Six lamps show a pilot which way the drone is facing: two in the nose and one under each arm. One lens has to serve all six places, so the yearly number is 600,000.

- It is pushed from inside into a 6.5 mm round hole. The wall is 1.0 mm thick in the arms and 1.1 mm in the nose.
- A round light board, 8 mm across, is glued to its back. Keep a space 4.3 mm across and 1.4 mm deep free over the LED and resistor at the board's middle.
- The light should look like an even white spot from the side as well as from straight ahead, without a visible LED.
- It meets grass and dust, and mustn't be pushed out from inside or pulled through from outside.

To fit either wall, the lens has a flange that seats on the inside: 8 mm across, the same as the board, and 1 mm thick. It is too big for the hole, so the lens can't come out forward, and glue keeps it from going back.

I mould it in opal polycarbonate, which spreads the light and stands knocks. The body is 6.4 mm across, 0.05 mm free all round. It is 3.4 mm high with the flange, so it stands 1.4 mm out of an arm and 1.3 mm out of the nose. The last 1.2 mm is a dome, which sends light sideways.

A hollow at the back, 4.4 mm across and 1.5 mm deep, takes the LED and resistor and lets the board lie flat on the flange. That leaves 1.9 mm of opal material in front of the LED to hide it.

The shape is round with no undercut, so it needs no slide and can be fitted at any angle.

CAD program (CadQuery, mm):

```python
"""Lamp lens."""

import math
import cadquery as cq

SKIN_DRAFT = 1
LENS_D, LENS_FLANGE, LENS_FLANGE_T, LENS_H, LENS_DOME = 6.4, 8, 1, 3.4, 1.2
LENS_HOLLOW = (4.4, 1.5)


def slope(angle):
    return math.tan(math.radians(angle))


r = LENS_D / 2
hollow_r, hollow_h = LENS_HOLLOW[0] / 2, LENS_HOLLOW[1]
dome_r = (r**2 + LENS_DOME**2) / (2 * LENS_DOME)
dome_mid = (r / 2, LENS_H - dome_r + math.sqrt(dome_r**2 - (r / 2) ** 2))

result = (
    cq.Workplane("XZ")
    .moveTo(0, hollow_h)
    .lineTo(hollow_r - hollow_h * slope(SKIN_DRAFT), hollow_h)
    .lineTo(hollow_r, 0)
    .lineTo(LENS_FLANGE / 2, 0)
    .lineTo(LENS_FLANGE / 2, LENS_FLANGE_T)
    .lineTo(r, LENS_FLANGE_T)
    .lineTo(r, LENS_H - LENS_DOME)
    .threePointArc(dome_mid, (0, LENS_H))
    .close()
    .revolve(360, (0, 0, 0), (0, 1, 0))
)
```
